This is the upper skin of the drone's left outer wing. Take the root's leading edge as datum, x outboard and y aft.

The section is a NACA 3415 throughout, 500 mm in chord at the root and 285 mm at x 1,510, where a tip piece joins. The leading edge sweeps back 60 mm over that length. Ribs, a spar strip and stringers lie below and are all bonded to the skin. Over the first 70% of the chord, the lengthwise ones are no more than 60 mm apart. The lower skin meets it at the nose and the trailing edge.

An aileron, 870 mm long, hinges at 78% of the chord from x 595 to 1,465 and swings 20° each way. Its 3 mm horn stands on the inner end.

At 3 g the air pulls with about 1.3 kPa. Petrol may splash on it. Make 100 a year.

The skin is a large, gently curved shell with close support below, so it can be thin. I vacuum-form it from polycarbonate, 1 mm thick, and trim it on the router. Paint protects it from petrol, which crazes bare polycarbonate; the glue lands are masked.

To leave its tool, the shell must stay open below. It ends at the chord plane, and the leading edge keeps about 5° of draft there. At the trailing edge it runs out onto the lower skin, so one thin edge remains.

The aileron's bay is cut out 6.5 mm ahead of the hinge line, which leaves the skin as a shroud over the moving nose. The bay is 879 mm long: 2 mm free beside the horn and 4 mm at the outer end. Its corners have a 1.6 mm radius, since a sharp corner in polycarbonate starts cracks.

CAD program (CadQuery, mm):

```python
"""Left upper wing skin. The root's leading edge, the brief's datum, lies at x 940, y -145 here; z runs up from the chord plane."""

import math
import cadquery as cq

BOND, PARTING = 0.1, 0.08  # glue line; half the one between two skins
WING_WALL = 1
WING_THICK, WING_CAMBER = 0.15, 0.03  # NACA 3415
BREAK_X, TIP_X = 940, 2450  # where the outer wing and the raked tip begin
ROOT_LE, ROOT_CHORD, TIP_LE, TIP_CHORD = -145, 500, -85, 285
AILERON_X = (1535, 2405)
AILERON_HINGE = 0.78
BREAK_GAP = 0.4
SURFACE_L = 870
SURFACE_GAP = 4
SHROUD = 6.5
HORN_T = 3


def spread(a, b, count):
    return [a + (b - a) * k / (count - 1) for k in range(count)]


def inset(points, depth, beside):
    """A section in a plane across x, moved down into the body by depth. beside: the same section 1 mm further along x."""
    ends = [points[0] * 3 - points[1] * 3 + points[2], *points, points[-1] * 3 - points[-2] * 3 + points[-3]]
    moved = []
    for k, p in enumerate(points):
        n = (beside[k] - p).cross(ends[k + 2] - ends[k]).normalized()
        moved.append(p - cq.Vector(0, n.y, n.z) * (depth / (n.y ** 2 + n.z ** 2)))
    return moved


STATIONS = [s * (s + 0.02) / 1.02 for s in spread(0, 1, 19)]  # shares of the chord; the leading edge keeps 5 degrees of draft


def naca(u, thick):
    s = math.sqrt(1.02 * u + 0.0001) - 0.01
    return 5 * thick * (0.2969 * s - 0.126 * u - 0.3516 * u ** 2 + 0.2843 * u ** 3 - 0.1036 * u ** 4)


def wing_height(u, chord):
    """Upper surface."""
    camber = WING_CAMBER * (1 - ((u - 0.4) / (0.4 if u < 0.4 else 0.6)) ** 2)
    return chord * (camber + naca(u, WING_THICK))


def planform(x):
    """Leading edge and chord, without the root fillets."""
    f = (x - BREAK_X) / (TIP_X - BREAK_X)
    return ROOT_LE + f * (TIP_LE - ROOT_LE), ROOT_CHORD + f * (TIP_CHORD - ROOT_CHORD)


def wing_curve(x):
    nose, chord = planform(x)
    return [cq.Vector(x, nose + u * chord, wing_height(u, chord)) for u in STATIONS]


def mound(points, past):
    """A closed section under an open surface, run on past its edges: a skin is the difference of two such bodies."""
    end = points[-1] + (points[-1] - points[-2]).normalized() * past
    floor = min(end.z, 0) - past / 2
    return (
        cq.Workplane("YZ", origin=(points[0].x, 0, 0))
        .spline([(p.y, p.z) for p in points], parameters=[float(k) for k in range(len(points))])
        .lineTo(end.y, end.z)
        .lineTo(end.y + 1, floor)
        .lineTo(points[0].y + 0.09 * floor, floor)
        .close()
        .val()
    )


def outer_body(wall=0.0):
    """The body under the wing's upper surface. With wall: the room under its skin."""
    past = 12 if wall else 5
    wires = []
    for x in (BREAK_X - past, TIP_X + past):
        points = wing_curve(x)
        if wall:
            points = inset(points, wall, wing_curve(x + 1))
        wires.append(mound(points, 24 if wall else 10))
    return cq.Workplane(obj=cq.Solid.makeLoft(wires, True))


def hinge_point(x):
    """The aileron's hinge in plan, at the parting plane."""
    nose, chord = planform(x)
    return cq.Vector(x, nose + AILERON_HINGE * chord, PARTING)


OUTER_X = BREAK_X + BREAK_GAP

# What the skin gives up to the aileron
hinge = hinge_point(AILERON_X[0])
hinge_way = hinge_point(AILERON_X[1]) - hinge
first, last = -HORN_T - SURFACE_GAP / 2, SURFACE_L + SURFACE_GAP
bay = (
    cq.Workplane(cq.Plane(origin=hinge, xDir=hinge_way, normal=(0, 0, 1)))
    .polyline([(first, 200), (last, 200), (last, -SHROUD), (first, -SHROUD)])
    .close()
    .extrude(200)
    .edges("|Z")
    .fillet(1.6)
)

spare = 8
plan = (
    cq.Workplane("XY", origin=(0, 0, PARTING))
    .polyline([
        (OUTER_X, -200),
        (TIP_X - BOND, -200),
        (TIP_X - BOND, TIP_LE + TIP_CHORD + spare),
        (OUTER_X, ROOT_LE + ROOT_CHORD + spare),
    ])
    .close()
    .extrude(200)
    .cut(bay)
)

# The shell between two bodies, above the chord plane and within the plan
result = outer_body().intersect(plan).cut(outer_body(WING_WALL))
```
